Two hundred a year are needed of the body that slides 380 mm along a radial drill's arm and carries its spindle, feed and drive. Measured in mm from the spindle's axis and the body's underside, x right, y back, z up, it meets a 75 quill on that axis; the arm's 55 degree dovetail, 102 high and 20 deep, from y 60 and centred on z 133, with a 7.4 thick gib on its upper flank; the feed shaft and, inside it, the handwheel's shaft, along y at x 47, z 46; an idler gear, 80 across, at x 79, z 86; the arm's rack, which stands out to y 49 from z 122 to 142, and the arm's two stop screws at z 75, whose 10 mm heads end the travel; and at z 252 a bearing flange with a 75 spigot, and the belt housing with its 22 kg motor. A guard hangs on the left side, switch box and lamp on the right, and drilling lifts the quill with up to 2100 N among chips and cutting fluid.

Quill, feed and slide must stay true to each other, so one piece holds them all. I sand-cast it in iron, which slides well under oil and takes cored rooms; 200 a year would not pay for dies.

A solid lip lies under the dovetail's lower flank, and a hook reaches over the gib. Drilling pushes the head up, so the 2100 N goes through the lip and not through the gib's three M6 screws. It also tips the head with 2100 N x 70 mm = 147 N m, which the dovetail's height resists.

One 75 mm bore runs through the full 256 mm. It guides the quill and centres the bearing flange, so both share an axis. The bores for feed and handwheel share one too.

Rooms beside the quill save iron and leave side walls of 9 to 14 mm. The left room is closed above and below, so a passage 44 mm wide across the bore carries its core and lets the sand out.

The part in build123d (millimetres):

```python
"""Head."""

from math import asin, cos, degrees, radians, sin, tan
from build123d import *

X, Y, Z = Vector(1, 0, 0), Vector(0, 1, 0), Vector(0, 0, 1)
CUT = Mode.SUBTRACT
PLAY = 0.05  # between the head's slide and the arm's ways
BREAK, CAST_BEVEL = 0.5, 1.5  # on edges that a hand meets: between cut faces, and where a cut face runs out in a cast one
COARSE = {3: 0.5, 4: 0.7, 5: 0.8, 6: 1, 8: 1.25, 10: 1.5, 12: 1.75}
CLEAR = {3: 3.4, 4: 4.5, 5: 5.5, 6: 6.6, 8: 9, 10: 11, 12: 13.5}  # ISO 273, medium
TAP_DEPTH = {3: 7, 4: 9, 5: 13, 6: 14, 8: 17}  # blind threads
MODULE = 2
DRAFT, POCKET_DRAFT, CAST_R, BLEND_R = 1.2, 2, 4, 3  # sand castings: degrees outside and in pockets; inside corners, and the feet of ribs and bosses
STOCK = 3.5
CORE_PRINT = 30
OILER_SEAT_D = 10
ARM_Z = 560
ARM_FRONT = -15
WAY_Y, WAY_Z, WAY_H, WAY_LAND, WAY_ANGLE = -35, 163, 102, 2, 55
WAY_DEPTH = ARM_FRONT - WAY_Y
ARM_RACK_H = 20
ARM_RACK_Z = 152  # tips of the teeth, which point down
STOP_XS, STOP_Z, STOP_HEAD_D = (155, 648), 105, 10
HEAD_Y = -95
HEAD_Z = 590
HEAD_X_MIN, HEAD_TRAVEL = 226, 380
HEAD_LEFT, HEAD_RIGHT, HEAD_FRONT, HEAD_H, HEAD_CORNER, HEAD_BOSS_H, HEAD_SWELL_R = -80, 124, -60, 252, 8, 4, 54
RIGHT_ROOM, RIGHT_ROOM_Z, RIGHT_BAY = (50, 114, -34, 30), 84, (52, 95, -50)  # cored rooms: x0, x1, y0, y1
LEFT_ROOM, LEFT_ROOM_Z, LOW_ROOM, PASSAGE_W, PASSAGE_Z = (-71, -47, -30, 30), (104, 226), (80, 111, -29, 25), 44, (112, 180)
HEAD_BACK = WAY_Y - HEAD_Y
HEAD_WAY_Z = ARM_Z + WAY_Z - HEAD_Z
HOOK_DEPTH = 35
GIB_T = 9
GIB_SCREW_XS = (-62, 18, 98)
GIB_SCREW_WALL = 22
GIB_GAP = 0.5  # over the gib, for setting it
LIP_X1, LIP_Y, LIP_Z = STOP_XS[1] - STOP_HEAD_D / 2 - HEAD_X_MIN - HEAD_TRAVEL, HEAD_BACK + WAY_DEPTH - 1.5, ARM_Z + STOP_Z - HEAD_Z
LIP_FOOT, LIP_CHIN, LIP_NOTCH = LIP_Z - 22, LIP_Z - 11, 8
LIP_NOTCH_X, HOOK_Y, SLIDE_Y = STOP_XS[0] + STOP_HEAD_D / 2 - HEAD_X_MIN, HEAD_BACK + HOOK_DEPTH, HEAD_BACK - PLAY
OILER_XS = (-12, 64)
OILER_D = 6
HEAD_LOCK_X = -35
HEAD_LOCK_STUD = 16
QUILL_D = 75
NOSE_D = 92
QUILL_KEY_Z = 16
QUILL_KEY_SINK = 20
QUILL_LOCK_X = -43
QUILL_LOCK_Z = 48
COTTER_D = 20
LOCK_STUD_Y = 15
FEED_X = 47
FEED_Z = 46
FEED_PINION_W = 32
FEED_PINION_ROOM = 29
FEED_COLLAR_Z = (37, 40)
FEED_BORE = 46
END_PLAY = 0.2
REAR_NEEDLES = (18, 24, 12)
PINION_NEEDLES = (20, 26, 10)
REAR_NEEDLES_Y = FEED_PINION_W / 2 + 1
FEED_NIPPLE, FEED_GREASE_HOLE_L = (FEED_X + 14, 0, 1.5 - HEAD_BOSS_H), 46
CUP_LOCK_Z = -10
CUP_SCREW_L = 25
DIAL_D = 100
STOP_RING_T = 4
DEPTH_PIN_D = 4
DEPTH_PIN_L = 12
HEAD_PIN_R = 41
POINTER_REACH = 8
POINTER_SCREW_XS = (-4, 4)
POINTER_Z = FEED_Z + DIAL_D / 2 + POINTER_REACH + 0.5
PINION_TEETH = 12
IDLER_TEETH = 39
PINION_SHIFT = 0.4
GEAR_W = 10
GEAR_Y = 59
IDLER_R = MODULE * IDLER_TEETH / 2
IDLER_Z = ARM_Z + ARM_RACK_Z + MODULE * (1 + PINION_SHIFT) - IDLER_R - HEAD_Z
IDLER_ANGLE = degrees(asin((IDLER_Z - FEED_Z) / (MODULE * (PINION_TEETH + IDLER_TEETH) / 2)))
IDLER_X = FEED_X + (IDLER_Z - FEED_Z) / tan(radians(IDLER_ANGLE))
GEAR_POCKET_Y = GEAR_Y - GEAR_W - 1
PINION_NEEDLES_Y = GEAR_POCKET_Y - PINION_NEEDLES[2]
CARRIER_SCREW_R = 49
CARRIER_SCREW_ANGLES = (60, 180, 300)
TRAY_SCREWS = [(-66, -42), (-66, 42), (108, -46), (108, 46)]
BOX_BOLTS = [(-24, 204), (-4, 204), (-4, 240)]
BRACKET_BOLT = (-41, 204)
SIDE_CLIP_Y = 42
SIDE_CLIP_ZS = (50, 170)
CLIP_REACH = 12
LAMP_Y = 5
LAMP_Z = 50
LAMP_SCREWS = [(u, v) for u in (-26, 26) for v in (-26, 26)]
GUARD_SCREWS = [(-22, 18), (-22, 88)]


def polar(r, angle, *z):
    return (r * cos(radians(angle)), r * sin(radians(angle)), *z)


def facing(at, way, turn=0):
    """A place whose z points along way; its x is the nearest to +x (+y for a way along x), turned about way."""
    way = Vector(way).normalized()
    lead = Y if abs(way.X) > 0.999 else X
    return Location(Plane(at, lead - way * lead.dot(way), way)) * Rot(0, 0, turn)


def outline(points, plane=Plane.XY):
    """A closed outline through (u, v) or (u, v, corner radius)."""
    with BuildSketch() as sketch:
        with BuildLine():
            Polyline(*[p[:2] for p in points], close=True)
        make_face()
        for u, v, radius in (p for p in points if len(p) > 2):
            fillet(sketch.vertices().sort_by_distance((u, v, 0))[0], radius)
    return plane * sketch.sketch


def oblong(u0, u1, v0, v1, radius=0):
    return [(u, v, radius) if radius else (u, v) for u, v in ((u0, v0), (u1, v0), (u1, v1), (u0, v1))]


def prism(points, axis, start, end, mode=Mode.ADD):
    """Extrudes an outline along x (drawn in y, z), y (in x, z) or z (in x, y)."""
    plane, way = {"x": (Plane.YZ.offset(start), X), "y": (Plane.XZ.offset(-start), Y), "z": (Plane.XY.offset(start), Z)}[axis]
    extrude(outline(points, plane), end - start, dir=way, mode=mode)


def drafted(points, axis, start, end, radius=0, draft=DRAFT):
    """A prism that narrows from start to end, where its edges are rounded."""
    u, v, w = {"x": (Y, Z, X), "y": (X, Z, Y), "z": (X, Y, Z)}[axis]
    plane = Plane(w * start, u, w * (end - start))
    points = [(p[0], plane.y_dir.dot(v) * p[1], *p[2:]) for p in points]
    clockwise = sum(a[0] * b[1] - a[1] * b[0] for a, b in zip(points, points[1:] + points[:1])) < 0
    with BuildPart(mode=Mode.PRIVATE) as block:
        extrude(outline(points[::-1] if clockwise else points), abs(end - start), taper=draft)
        if radius:
            fillet(block.faces().sort_by(Axis.Z)[-1].edges(), radius)
    return plane * block.part


def turned(profile, mode=Mode.ADD):
    """Revolves (radius, z) or (radius, z, corner radius) about z."""
    revolve(outline(profile, Plane.XZ), Axis.Z, mode=mode)


def corners(part, inside=False):
    """The edges where two faces of the part meet in an outside corner, or in an inside one."""
    normals, found = {}, []
    for face in part.faces():
        for edge in face.edges():
            normal = face.normal_at(edge @ 0.5)
            other = normals.setdefault(edge, normal)
            if normal.get_angle(other) > 20 and (normal.cross(edge % 0.5).dot(other) > 0) == inside:
                found.append(edge)
    return found


def cove(u, v, way_u, way_v):
    """The section of a pattern maker's fillet, for an inside corner at u, v that opens these ways."""
    leg = CAST_R
    return [(u + way_u * a, v + way_v * b, *radius) for a, b, *radius in ((-1, -1), (leg, -1), (leg, -0.2), (-0.2, -0.2, BLEND_R), (-0.2, leg), (-1, leg))]


def bevel(u, v, way_u, way_v, size=BREAK):
    """The section that breaks an outside corner at u, v, which points these ways."""
    return [(u + way_u * a, v + way_v * b) for a, b in ((-size - 1, 1), (1, 1), (1, -size - 1))]


def rounds(d, places, way, length, mode=Mode.ADD):
    with Locations(*[facing(at, way) for at in places]):
        Cylinder(d / 2, length, align=(Align.CENTER, Align.CENTER, Align.MIN), mode=mode)


def drilled(d, places, way, depth):
    rounds(d, places, way, depth, CUT)


def tapped(d, places, way, depth):
    """A blind thread, with its core drilled three pitches deeper."""
    drilled(d, places, way, depth)
    drilled(round(d - COARSE[d], 1), places, way, depth + 3 * COARSE[d])


def way_flank(depth):
    """Half the dovetail's height, so far behind its face."""
    return WAY_H / 2 - (depth - WAY_LAND) / tan(radians(WAY_ANGLE))


GIB_NORMAL = Vector(0, cos(radians(WAY_ANGLE)), sin(radians(WAY_ANGLE)))
GIB_BACK = Vector(0, HEAD_BACK + WAY_DEPTH / 2, HEAD_WAY_Z + way_flank(WAY_DEPTH / 2) + GIB_T)
GIB_SPOTS = [GIB_BACK + X * x for x in GIB_SCREW_XS]
OILER_SPOTS = [GIB_BACK + X * x for x in OILER_XS]


def lip_face(y):
    return HEAD_WAY_Z - way_flank(y - HEAD_BACK) - PLAY


def hook_face(y):
    return HEAD_WAY_Z + way_flank(y - HEAD_BACK) + GIB_T + GIB_GAP


def hook_roof(y):
    return hook_face(y) - GIB_GAP + GIB_SCREW_WALL / GIB_NORMAL.Z


def head_pattern():
    """The head as it is moulded, with stock on its front, sides, top and ways. The mould parts on the quill's axis."""
    lean, far, pad, boss_r = HEAD_BACK * tan(radians(DRAFT)), HOOK_Y + STOCK, SLIDE_Y + STOCK, NOSE_D / 2 + 2
    flank = lambda x, side: [(x, HEAD_FRONT, HEAD_CORNER), (x, HEAD_FRONT + HEAD_CORNER + 1), (x + side * (STOCK - 1), HEAD_FRONT + HEAD_CORNER + 4),
                             (x + side * (STOCK + 0.5), 0), (x + side * (STOCK - 1.5), far)]
    with BuildPart() as pattern:
        # a lip under the arm's ways, whose ends meet the stop screws; the body; a hook over the gib
        prism([(0, LIP_FOOT - CAST_R), (SLIDE_Y - 0.2, LIP_FOOT - CAST_R), (SLIDE_Y - 0.2, LIP_FOOT, CAST_R), (LIP_Y, LIP_CHIN, BLEND_R),
               (LIP_Y, lip_face(LIP_Y) + STOCK), (0, lip_face(LIP_Y) + STOCK + 2)], "x", HEAD_LEFT - 5, HEAD_RIGHT)
        prism(cove(pad, lip_face(LIP_Y) + STOCK + 0.3, 1, 1), "x", HEAD_LEFT - 5, HEAD_RIGHT)
        prism([(LIP_X1 + STOCK + 2, 0), (HEAD_RIGHT, 0), (HEAD_RIGHT, far), (LIP_X1 + STOCK, far)], "z", 0, HEAD_H, CUT)
        prism([(HEAD_FRONT, lean / 2, 3), (0, -lean / 2), (SLIDE_Y, lean / 2, 3), (SLIDE_Y, lip_face(SLIDE_Y)),
               (pad, lip_face(pad) + 1), (pad, hook_face(far) - 1, CAST_R), (far, hook_face(far)),
               (far, hook_roof(far) + STOCK), (SLIDE_Y, hook_roof(SLIDE_Y) + STOCK, BLEND_R), (SLIDE_Y, HEAD_H + STOCK - lean),
               (0, HEAD_H + STOCK), (HEAD_FRONT, HEAD_H + STOCK - lean)], "x", HEAD_LEFT - 5, HEAD_RIGHT + 5)
        prism(flank(HEAD_RIGHT, 1) + flank(HEAD_LEFT, -1)[::-1], "z", -STOCK, HEAD_H + STOCK, Mode.INTERSECT)
        add(drafted(oblong(HEAD_LEFT + HEAD_CORNER, HEAD_RIGHT - HEAD_CORNER, CAST_R, HEAD_H + 2), "y", HEAD_FRONT, HEAD_FRONT - STOCK, draft=45))
        turned([(0, -HEAD_BOSS_H - STOCK), (boss_r, 1 - HEAD_BOSS_H - STOCK), (boss_r, lean / 2, 6), (boss_r + 7, lean / 2), (boss_r + 7, 5), (0, 5)])
        # the underside swells round the feed shaft
        with Locations(*[facing((FEED_X, 0, FEED_Z), Y * side) for side in (-1, 1)]):
            Cone(HEAD_SWELL_R + lean, HEAD_SWELL_R, SLIDE_Y - 1, align=(Align.CENTER, Align.CENTER, Align.MIN))
    return pattern.part


def head_core():
    """The quill's bore, and a room at each side of it."""
    low, high, lean = -HEAD_BOSS_H - CORE_PRINT, HEAD_H + CORE_PRINT, HEAD_BACK * tan(radians(POCKET_DRAFT))
    room = lambda x0, x1, y0, y1: [(x0 + 1, y0, 8), (x1 - 1, y0, 8), (x1, 0), (x1 - 1, y1, 8), (x0 + 1, y1, 8), (x0, 0)]
    bay_x0, bay_x1, bay_y = RIGHT_BAY
    with BuildPart() as core:
        prism([(bay_x0, bay_y, 8), (bay_x1, bay_y, 6), (bay_x1 + 1, RIGHT_ROOM[2], 6), *room(*RIGHT_ROOM)[1:]], "z", RIGHT_ROOM_Z, high)
        prism(room(*LEFT_ROOM), "z", *LEFT_ROOM_Z)
        fillet([edge for edge in corners(core.part) if edge.center().Z < HEAD_H], CAST_R)
        prism(room(*LOW_ROOM), "z", low, RIGHT_ROOM_Z + CAST_R)
        rounds(QUILL_D - 2 * STOCK, [(0, 0, low)], Z, high - low)
        prism(oblong(-PASSAGE_W / 2, PASSAGE_W / 2, *PASSAGE_Z, 8), "x", LEFT_ROOM[1] - CAST_R, RIGHT_ROOM[0] + CAST_R)
        prism([(HEAD_FRONT, low + lean), (0, low), (HEAD_BACK, low + lean), (HEAD_BACK, high - lean), (0, high), (HEAD_FRONT, high - lean)],
              "x", HEAD_LEFT, HEAD_RIGHT, Mode.INTERSECT)
    return core.part


def slide_cuts(stock=0):
    """The sections, as (y, z), that are cut along the head's back, each with the x at which it ends."""
    air, back, rack_z, right = HOOK_Y + 2 * STOCK, SLIDE_Y + stock, ARM_Z + ARM_RACK_Z - HEAD_Z, HEAD_RIGHT + 5
    dovetail = [(back, lip_face(back) + stock), (LIP_Y + 2, lip_face(LIP_Y + 2) + stock), (air, lip_face(LIP_Y + 2)), (air, hook_face(HOOK_Y - 5)),
                *[(y, hook_face(y)) for y in (HOOK_Y - 5, SLIDE_Y)], (back, hook_face(HOOK_Y))]
    roof = [(HOOK_Y, HEAD_WAY_Z), (air, HEAD_WAY_Z), (air, hook_roof(SLIDE_Y) + 6), (SLIDE_Y, hook_roof(SLIDE_Y) + 6), (SLIDE_Y, hook_roof(SLIDE_Y)), (HOOK_Y, hook_roof(HOOK_Y))]
    return [(dovetail, right), (roof, right), (oblong(GEAR_POCKET_Y, air, rack_z - 2, rack_z + ARM_RACK_H + 2), right),
            (oblong(LIP_Y - LIP_NOTCH, air, LIP_FOOT, LIP_Z + LIP_NOTCH), LIP_NOTCH_X)]


def head_bevels():
    """Down the two back corners, under the sides and along the hook, each as (section, axis, start, end)."""
    sides = (HEAD_LEFT, -1), (HEAD_RIGHT, 1)
    return [*[(bevel(x, SLIDE_Y, side, 1), "z", *span) for x, side in sides
              for span in ((0, hook_face(HOOK_Y) if side > 0 else LIP_FOOT - CAST_R), (hook_roof(SLIDE_Y), HEAD_H))],
            *[(bevel(x, HOOK_Y, side, 1), "z", HEAD_WAY_Z, HEAD_H) for x, side in sides],
            *[(bevel(x, 0, side, -1, CAST_BEVEL), "y", HEAD_FRONT, SLIDE_Y) for x, side in sides],
            (bevel(HOOK_Y, hook_face(HOOK_Y - 5), 1, -1), "x", HEAD_LEFT, HEAD_RIGHT)]


def head_bores():
    """Each as (d, middle of its floor, the way out along y)."""
    feed = [(FEED_BORE, END_PLAY - FEED_COLLAR_Z[0], -1), (FEED_PINION_ROOM, REAR_NEEDLES_Y, -1), (REAR_NEEDLES[1], HEAD_BACK, -1),
            (MODULE * (PINION_TEETH + 4), GEAR_POCKET_Y, 1), (PINION_NEEDLES[1], PINION_NEEDLES_Y, 1)]
    return [(COTTER_D, (QUILL_LOCK_X, LOCK_STUD_Y, QUILL_LOCK_Z), -1), *[(d, (FEED_X, y, FEED_Z), side) for d, y, side in feed],
            (MODULE * (IDLER_TEETH + 3 - 2 * PINION_SHIFT), (IDLER_X, GEAR_POCKET_Y, IDLER_Z), 1)]


def head_threads():
    """Each as (d, places, way, depth)."""
    return [
        (8, [(QUILL_LOCK_X, LOCK_STUD_Y, QUILL_LOCK_Z)], Y, TAP_DEPTH[8]),
        (8, [(FEED_X, HEAD_FRONT - CUP_LOCK_Z, -HEAD_BOSS_H)], Z, CUP_SCREW_L + HEAD_BOSS_H + 2),
        (3, [(FEED_X + x, HEAD_FRONT, POINTER_Z) for x in POINTER_SCREW_XS], Y, TAP_DEPTH[3]),
        (8, [(IDLER_X, GEAR_POCKET_Y, IDLER_Z)], -Y, 21),
        (6, [polar(CARRIER_SCREW_R, a, HEAD_H) for a in CARRIER_SCREW_ANGLES], -Z, TAP_DEPTH[6]),
        (8, [(x, y, HEAD_H) for x, y in TRAY_SCREWS], -Z, TAP_DEPTH[8]),
        (10, [(HEAD_LEFT + QUILL_KEY_SINK, 0, QUILL_KEY_Z)], X, 28),
        (6, [(HEAD_LEFT, y, z) for y, z in GUARD_SCREWS], X, TAP_DEPTH[6]),
        (4, [(HEAD_LEFT, SIDE_CLIP_Y - CLIP_REACH, z) for z in SIDE_CLIP_ZS], X, TAP_DEPTH[4]),
        (6, [(HEAD_RIGHT, y, z) for y, z in (*BOX_BOLTS, BRACKET_BOLT)], -X, TAP_DEPTH[6]),
        (5, [(HEAD_RIGHT, LAMP_Y + u, LAMP_Z + v) for u, v in LAMP_SCREWS], -X, 17)]


with BuildPart() as head:
    add(head_pattern())
    add(head_core(), mode=CUT)
    prism(oblong(HEAD_LEFT, HEAD_RIGHT, -HEAD_BOSS_H, HEAD_H), "y", HEAD_FRONT, HOOK_Y, Mode.INTERSECT)
    for section, end in slide_cuts():
        prism(section, "x", HEAD_LEFT, end, CUT)
    prism(oblong(LIP_X1, HEAD_RIGHT, 0, HEAD_WAY_Z), "y", SLIDE_Y, HOOK_Y, CUT)
    for edge in head_bevels():
        prism(*edge, CUT)
    drilled(QUILL_D, [(0, 0, -HEAD_BOSS_H)], Z, HEAD_H + HEAD_BOSS_H)
    for d, floor, side in head_bores():
        drilled(d, [floor], Y * side, HEAD_BACK - HEAD_FRONT)
    for hole in head_threads():
        tapped(*hole)
    drilled(CLEAR[10], [(HEAD_LEFT, 0, QUILL_KEY_Z)], X, QUILL_KEY_SINK)
    drilled(DEPTH_PIN_D, [(FEED_X + HEAD_PIN_R, HEAD_FRONT, FEED_Z)], Y, DEPTH_PIN_L - STOP_RING_T)  # for the depth stop's pin
    drilled(OILER_SEAT_D, [FEED_NIPPLE], -Z, STOCK)
    drilled(OILER_D, [FEED_NIPPLE], Z, FEED_GREASE_HOLE_L)
    # gib screws, oilers and head lock
    drilled(6, GIB_SPOTS, GIB_NORMAL, GIB_SCREW_WALL)
    drilled(OILER_D, OILER_SPOTS, GIB_NORMAL, GIB_SCREW_WALL)
    drilled(10, [(HEAD_LOCK_X, HOOK_Y, GIB_BACK.Z)], -Y, HEAD_LOCK_STUD - 1)
    drilled(10 - COARSE[10], [(HEAD_LOCK_X, HOOK_Y, GIB_BACK.Z)], -Y, HOOK_DEPTH - 3)

result = head.part
```
